The leg section of a treatment table rocks about a lengthwise shaft. Two of these parts hang its frame on that shaft. Dimensions are from the shaft's axis.

- Shaft: 29.95 mm, with an upward flat 1 mm deep and 9.5 mm long at each end. An M6 × 20 set screw locks it from above.
- Two 40 mm square frame tubes run parallel to the shaft. Their inner faces are 110 mm to either side and their undersides 36 mm above.
- Over one of the two, a crossbar passes 62 mm above the axis, with a key hole over the set screw.
- A fixed beam lies 55 mm below. The frame rocks 15° each way.
- An angle sensor needs two M4 threads, 40 mm apart, centred 62 mm sideways and 30 mm up.
- Load: 2.5 kN on one tube.
- Make 720 a year.

The tubes sit higher than the shaft and far out, so the part becomes a shallow V-shaped plate with a shoulder at each end. The shoulders locate each tube from below and from inside while it is welded.

I use 12 mm S355, laser-cut. The thickness leaves 3 mm on each side of the M6 thread that enters through the plate's edge. The 30 mm shaft hole is bored after welding, so both plates of a frame line up.

With 2.5 kN at one tube, 325 N m reaches the middle. The section there is 64 mm high less the bore and the screw's hole, about 3,950 mm³, so the stress is 82 MPa.

The upper edge dips to 32 mm over the shaft, which lets the 20 mm set screw reach the flat with its head end 2 mm proud. The highest points, 60 mm up, pass under the crossbar. The lower edge, 32 mm below the axis, stays clear of the fixed beam and rises outward as the bending moment falls. The sensor's two holes go in both plates, which keeps them identical.

The model, in build123d:

```python
"""Roll cross plate. Its origin is the roll axis; the tubes lie on its shoulders."""

import math
from collections import namedtuple
from build123d import *

SIDES = (-1, 1)
SET_SCREW = 6
RAIL_SEAT = 1
DECK_Z = 630
ROLL_Z = 520
ROLL_SHAFT = 30
CROSS_T = 12
CROSS_RIM = 32
ROLL_TUBE = 40
ROLL_TUBE_Y = 130
ROLL_SENSOR = (62, 30)
TILT_SCREW = 20
Guide = namedtuple("Guide", "wide high total long screw seat block_long block_wide block_holes")
BIG_GUIDE = Guide(20, 17.5, 30, 580, 5, 9, 77.5, 44, (18, 16))
CARRIAGE_T = 5
CARRIAGE_Z = DECK_Z - CARRIAGE_T
LUMBAR_RAIL_Z = CARRIAGE_Z - BIG_GUIDE.total


def bends(corners):
    """Each corner as point, radius, the ways in and out, and its turn in radians (left is positive)."""
    points = [Vector(c[0], c[1]) for c in corners]
    for k, corner in enumerate(corners):
        come, go = (points[k] - points[k - 1]).normalized(), (points[(k + 1) % len(points)] - points[k]).normalized()
        yield points[k], corner[2] if len(corner) > 2 else 0, come, go, math.atan2(come.cross(go).Z, come.dot(go))


def rim(corners):
    """A closed wire through corners (x, y) or (x, y, radius)."""
    spans, edges = [], []
    for point, radius, come, go, turn in bends(corners):
        back = radius * math.tan(abs(turn) / 2)
        spans.append((point - come * back, come, point + go * back))
    for (start, come, end), (following, _, _) in zip(spans, spans[1:] + spans[:1]):
        if (end - start).length > 1e-6:
            edges.append(Edge.make_tangent_arc(start, come, end))
        if (following - end).length > 1e-6:
            edges.append(Edge.make_line(end, following))
    return Wire(edges)


def contour(corners, mode=Mode.ADD):
    add(Face(rim(corners)), mode=mode)


def upright(half):
    """The corners of an outline from its half to the right of the y axis."""
    return list(half) + [(-c[0], *c[1:]) for c in reversed(half) if c[0]]


def holes(points, d):
    with Locations(*points):
        Circle(d / 2, mode=Mode.SUBTRACT)


def facing(point, way):
    """The place of a screw or hole at a point on a face that looks this way."""
    return Location(Plane(origin=point, z_dir=way))


Y = Vector(0, 1, 0)
HANGING = (Align.CENTER, Align.CENTER, Align.MAX)


def drilled(places, d, depth):
    with Locations(*places):
        Cylinder(d / 2, depth, align=HANGING, mode=Mode.SUBTRACT)


def tilt_screws(at):
    return [(at[0] + s * TILT_SCREW, at[1]) for s in SIDES]


ROLL_TUBE_Z = LUMBAR_RAIL_Z + RAIL_SEAT - ROLL_TUBE / 2

inner, low = ROLL_TUBE_Y - ROLL_TUBE / 2, ROLL_TUBE_Z - ROLL_TUBE / 2 - ROLL_Z
with BuildPart() as plate:
    with BuildSketch():
        contour(upright([(22, -CROSS_RIM, 30), (inner + 30, low - 14, 8), (inner + 30, low), (inner, low), (inner, low + 24), (88, low + 24, 5), (76, 46, 8),
                         (24, 46, 8), (10, CROSS_RIM, 8)]))
        holes([(0, 0)], ROLL_SHAFT)
        holes(tilt_screws(ROLL_SENSOR), 4)
    extrude(amount=CROSS_T)
    drilled([facing((0, CROSS_RIM, CROSS_T / 2), Y)], SET_SCREW, CROSS_RIM)

result = plate.part
```
